- Closes the recess in the left side of a cleaning robot and carries a distance sensor. Only water tanks lie behind, so it is opened rarely.
- Datum: wheel axle and floor; y to the rear, z up.
- Recess floor: flat plastic, 18 mm below the robot's side. The door must not stand proud of the side.
- At its floor the recess is free from z 514 to 1,098, where a hand hold begins, and back to y 302, where the side ends. Its front edge slants from y 90 at the foot to a rounded corner at y -138, z 820, and back to y 31 at the top.
- Sensor at y 196, z 926: two round eyes of 17.4 mm, 21 mm apart, on a body 43 × 22 × 11 mm fixed from behind. A 48 mm hole in the recess floor makes room for its back.
- Held by three M4 screws from inside the robot's side, through 4.5 mm holes in the recess floor at y -30, z 820, at y 262, z 870 and at y 220, z 570. They run into bosses 20 mm wide and 12 mm high, glued into the door's back. To open it, the side comes off first.
- Brushed by trolleys, wiped with detergent.
- Sixty a year.

A shallow, light tray 393 × 452 mm is all this asks for. At sixty a year, thermoformed ABS needs only a simple tool; an injection tool would never be repaid. The sheet is 4 mm, tough enough for trolleys.

The tray rises 16 mm, so its face stays 2 mm below the robot's side. All five edges lean 18 degrees, which frees the sheet from the tool. That is too steep for a trolley to slide off, so the outside edges are rounded to 8 mm, which turns away a glancing one. The slanted lower front corner follows the recess. The rim is trimmed 0.3 mm short of the recess floor, so the door doesn't rock on it, and the hollow back leaves 12 mm for fixings.

Round the sensor the face dips 4 mm in a 50 × 28 mm oval, which keeps its eyes out of the way of scrapes. The two 18 mm holes are drilled after forming.

The model, in CadQuery:

```python
"""Left door."""

from math import radians, sin, sqrt
import cadquery as cq

SKIN = 4  # wall of all formed covers
EDGE = 4  # radius on the edges of the forming tools
CORE = SKIN + EDGE
SENSOR_Z, SENSOR_PITCH, SENSOR_EYE = 926, 21, 18
DIMPLE = (50, 28, 4)
DOOR_SENSOR_Y = 196
BAY_X = 342  # floor of the door bay
COVER_RISE, RIM_GAP = 16, 0.3
DOOR = [(-104, 818), (116, 518), (300, 518), (300, 970), (-16, 970)]
LEAN = 18
CORNERS = [50, 16, 22, 22, 16]  # corner radii, less the edge radius

DOOR_SENSOR = (BAY_X + COVER_RISE - DIMPLE[2], DOOR_SENSOR_Y, SENSOR_Z)


def dimple(grow):
    low, high = -grow, DIMPLE[2] + 2
    pitch = DIMPLE[0] - DIMPLE[1]
    d1, d2 = (DIMPLE[1] + 2 * (z + grow * sqrt(2)) for z in (low, high))
    return (
        cq.Workplane("YZ", origin=DOOR_SENSOR)
        .workplane(offset=low)
        .slot2D(pitch + d1, d1)
        .workplane(offset=high - low)
        .slot2D(pitch + d2, d2)
        .loft(ruled=True)
    )


def door_block(edge):
    """The drafted door as a full block, with its front edges rounded."""
    inset = CORE - edge
    # Sinking the outline moves all the leaning sides in by the inset
    sink = inset / sin(radians(LEAN))
    base_x = BAY_X - sink
    block = (
        cq.Workplane("YZ", origin=(base_x, 0, 0))
        .polyline(DOOR)
        .close()
        .extrude(COVER_RISE - inset + sink, taper=LEAN)
    )
    for (y, z), radius in zip(DOOR, CORNERS):
        corner = cq.selectors.NearestToPointSelector((base_x, y, z))
        block = block.edges(corner).fillet(radius + edge)
    return block.cut(dimple(inset)).faces(">X").edges().fillet(edge)


def make_left_door():
    # Screwed shut: only the tanks lie behind it
    below_rim = (
        cq.Workplane("YZ", origin=(BAY_X + RIM_GAP, 100, 750))
        .rect(1000, 1000)
        .extrude(-50)
    )
    eye_holes = (
        cq.Workplane("YZ", origin=DOOR_SENSOR)
        .rarray(SENSOR_PITCH, 1, 2, 1)
        .circle(SENSOR_EYE / 2)
        .extrude(1.5 * SKIN, both=True)
    )
    return door_block(CORE).cut(door_block(EDGE)).cut(below_rim).cut(eye_holes)


result = make_left_door()
```
